A turntable wheel turns on a fixed axle of 49.98 mm. Between its inner bearing and the wall of the wheel's box we need a distance piece that also gives the wheel's lip seal something to run on.

Datum is the face of the bearing's inner ring; the wall is 34 mm from it. The wheel comes into the box from below with this piece already in place, and the axle is pushed through afterwards, so the piece can't fill that gap tightly.

The seal is a 60 × 75 × 8 shaft seal. It turns with the wheel, and its lip runs about 7 mm from the datum. The piece itself must stand still. Neither grease nor water may pass along the axle beneath it. Dust gets everywhere in the pit, and changing a worn one means lifting the whole table. 200 a year.

Dust under a lip cuts a groove in soft steel, and here a worn track is costly to reach. The ring is therefore turned from C45 tube, hardened, and plunge ground on its 60 mm outside.

It is 33.2 mm long, which leaves 0.8 mm to slip the wheel between the box's walls. The bore of 50.1 mm slides on the axle.

That loose fit would leak and let the ring turn with the lip. An O-ring of 2 mm cord settles both. Its groove inside is 53.1 mm across and 2.65 mm wide. The gap to the axle is (53.1 - 49.98) / 2 = 1.56 mm, so the cord is squeezed by 22%, seals, and grips the axle.

The groove lies 3 mm from the end at the wall, far from the lip's track, and leaves 3.45 mm of steel around it. Chamfers at both ends of the bore lead the axle in.

The part in CadQuery (millimetres):

```python
"""Inner spacer. z = 0 is its end at the wall; the brief's datum, the face of the bearing's inner ring, lies at z = 33.2."""

import cadquery as cq

BOX_W = 120
BOX_OUT = 50
WALL_T = 10
BOX_IN = BOX_OUT - BOX_W
BEARING_W = 23
BEARING_GAP = 6
SPACER_D, SPACER_BORE, END_PLAY = 60, 50.1, 0.8
O_GROOVE_D = 53.1
O_GROOVE_W = 2.65
O_GROOVE_Z = 3
BEARING_OUT = BEARING_GAP / 2 + BEARING_W
INNER_SPACER_L = -BOX_IN - WALL_T - BEARING_OUT - END_PLAY

ring = (
    cq.Workplane("XY")
    .circle(SPACER_D / 2)
    .circle(SPACER_BORE / 2)
    .extrude(INNER_SPACER_L)
    .faces("<Z or >Z")
    .edges(cq.selectors.RadiusNthSelector(-1))
    .chamfer(0.8)
    .faces("<Z or >Z")
    .edges(cq.selectors.RadiusNthSelector(0))
    .chamfer(0.5)
)

groove = cq.Workplane("XY", origin=(0, 0, O_GROOVE_Z)).circle(O_GROOVE_D / 2).extrude(O_GROOVE_W)

result = ring.cut(groove)
```
